On each arm of a spraying drone this part carries the motor and closes the speed controller's case below it; 18,000 are needed a year. From the rotor's axis, with heights above the arm's axis, the case's rim spans x = -94 to 52 and y = ±30 at 46 mm, under a foam gasket that the lid squeezes to 1 mm. The lid rests at 47 mm on pads round the screws at (-76, ±22), (-52, ±22) and (12, ±22). The stator has a 30 mm bore, is 16 mm high, sits at 61 mm and has a 4 mm keyway at y = 15.5. Two bearings, 24 mm outside and 6 mm wide, lie between 47 and 80 mm, the upper one on a 1 mm wave spring. A 106 mm rotor turns above 54 mm. Three phase leads pass an 18 mm grommet at (-36, -9). Thrust peaks at 225 N upward, torque at 10.5 N m. The controller's heat must leave through this part, in washing water and dust.

Lid, bearing housing and stator seat are one piece, so that heat and thrust cross no extra joint. Die-cast A380 conducts well and suits 18,000 a year; only the seats and the key's hole are machined.

The lid is 3 mm thick and ends at 50 mm, 4 mm below the rotor. A hollow post rises from it to 80 mm. Its outside is turned to 29.96 mm for the stator, above a shoulder at 61 mm. A 4 mm hole, partly in the post, takes the key: 10.5 N m at 15.5 mm is about 680 N.

The lower bearing is pressed into a 23.99 mm seat against a shoulder above it, which takes the upward thrust. The upper seat is 24.02 mm and 7 mm deep, so that bearing can settle on its spring before its retaining compound sets. Over the inboard end a 2.5 mm hood rises to 64 mm and stops 6 mm short of the rotor. All six screw holes go through the lid.

The part in CadQuery (millimetres):

```python
"""Motor base."""

import math
import cadquery as cq

CASE_FROM, CASE_TO, CASE_HALF, CASE_TOP, CASE_WALL, LID_TOP = -94, 52, 30, 47, 2.5, 50
CASE_SCREWS = [(x, y) for x in (-52, 12) for y in (-22, 22)]  # the outer pair is reached through the stator
HOOD_SCREWS = [(-76, y) for y in (-22, 22)]
PHASE_HOLE = (-36, -9)
KEY_D = 4
KEY_AT = (0, 15.5)
STATOR_BORE = 30
STATOR_Z = 61
POST_TOP = 80
BEARING_D = 24
BEARING_W = 6
STATOR_SEAT = STATOR_BORE - 0.04
BEARING_SEAT = BEARING_D - 0.01
FLOATING_SEAT, PRELOAD_GAP = BEARING_D + 0.02, 1  # G7: the upper outer ring finds its place on a wave spring, and retaining compound then keeps it from creeping
GROMMET_HOLE = 18


def oblong(x0, x1, y0, y1, r):
    return (
        cq.Sketch()
        .push([((x0 + x1) / 2, (y0 + y1) / 2)])
        .rect(abs(x1 - x0), abs(y1 - y0))
        .reset()
        .vertices()
        .fillet(r)
    )


def bores(points, d, d2):
    """Tapered holes through the lid."""
    cone = cq.Solid.makeCone(d / 2, d2 / 2, LID_TOP - CASE_TOP)
    return cq.Workplane(origin=(0, 0, CASE_TOP)).pushPoints(points).eachpoint(lambda loc: cone.moved(loc), True)


def turned(profile):
    """Revolves a profile of (diameter, place along the axis) about Z."""
    return (
        cq.Workplane("XZ")
        .polyline([(d / 2, h) for d, h in profile])
        .close()
        .revolve(360, (0, 0, 0), (0, 1, 0))
    )


def case_plan():
    w = CASE_HALF
    corners = [(CASE_FROM, -w), (CASE_TO - 12, -w), (CASE_TO, 12 - w), (CASE_TO, w - 12), (CASE_TO - 12, w), (CASE_FROM, w)]
    return cq.Sketch().polygon([*corners, corners[0]]).vertices().fillet(5)


def hood(depth, z):
    plan = oblong(CASE_FROM + 1 + depth, -59 - depth, -25 + depth, 25 - depth, 5 - depth)
    lump = cq.Workplane(origin=(0, 0, z)).placeSketch(plan).extrude(64 - depth - z, taper=4)
    slope = cq.Plane(origin=(-60, 0, 54), xDir=(0, 1, 0), normal=(1, 0, 1))
    lump = lump.cut(cq.Workplane(slope).workplane(offset=-depth).rect(100, 100).extrude(50))
    for x, y in HOOD_SCREWS:
        r = 4.5 + depth
        relief = oblong(x - r, x + r, y - math.copysign(r, y), 2 * y, r - 0.5)
        lump = lump.cut(cq.Workplane(origin=(0, 0, z)).placeSketch(relief).extrude(65 - z, taper=-3))
    return lump


def motor_base_casting():
    """The case's lid, with its hood and the post for stator and bearings."""
    low, high, mid = CASE_TOP + BEARING_W, POST_TOP - BEARING_W, (CASE_TOP + POST_TOP) / 2
    post = turned([(0, LID_TOP), (36, LID_TOP), (33.4, LID_TOP + 1.5), (32.8, STATOR_Z), (STATOR_BORE + 1.4, STATOR_Z), (STATOR_BORE + 0.5, POST_TOP), (0, POST_TOP)])
    core = turned([(0, CASE_TOP), (BEARING_D - 0.3, CASE_TOP), (BEARING_D - 0.9, low), (22, low), (21, mid), (22, high), (BEARING_D - 0.9, high), (BEARING_D - 0.3, POST_TOP), (0, POST_TOP)])
    return (
        cq.Workplane(origin=(0, 0, CASE_TOP))
        .placeSketch(case_plan())
        .extrude(LID_TOP - CASE_TOP, taper=3)
        .union(hood(0, LID_TOP))
        .cut(hood(CASE_WALL, CASE_TOP))
        .union(post)
        .cut(core)
        .cut(bores(CASE_SCREWS + HOOD_SCREWS, 4.8, 4.5))
        .cut(bores([PHASE_HOLE], GROMMET_HOLE + 0.2, GROMMET_HOLE - 0.2))
    )


base = motor_base_casting()
base = base.cut(turned([(STATOR_SEAT, STATOR_Z), (40, STATOR_Z), (40, POST_TOP), (STATOR_SEAT - 1, POST_TOP), (STATOR_SEAT, POST_TOP - 0.5)]))
base = base.cut(cq.Workplane(origin=(0, 0, STATOR_Z)).center(*KEY_AT).circle(KEY_D / 2).extrude(POST_TOP - STATOR_Z))
for z, s, seat, deep in ((CASE_TOP, 1, BEARING_SEAT, BEARING_W), (POST_TOP, -1, FLOATING_SEAT, BEARING_W + PRELOAD_GAP)):
    base = base.cut(turned([(0, z), (BEARING_D + 0.8, z), (seat, z + 0.4 * s), (seat, z + deep * s), (0, z + deep * s)]))

result = base
```
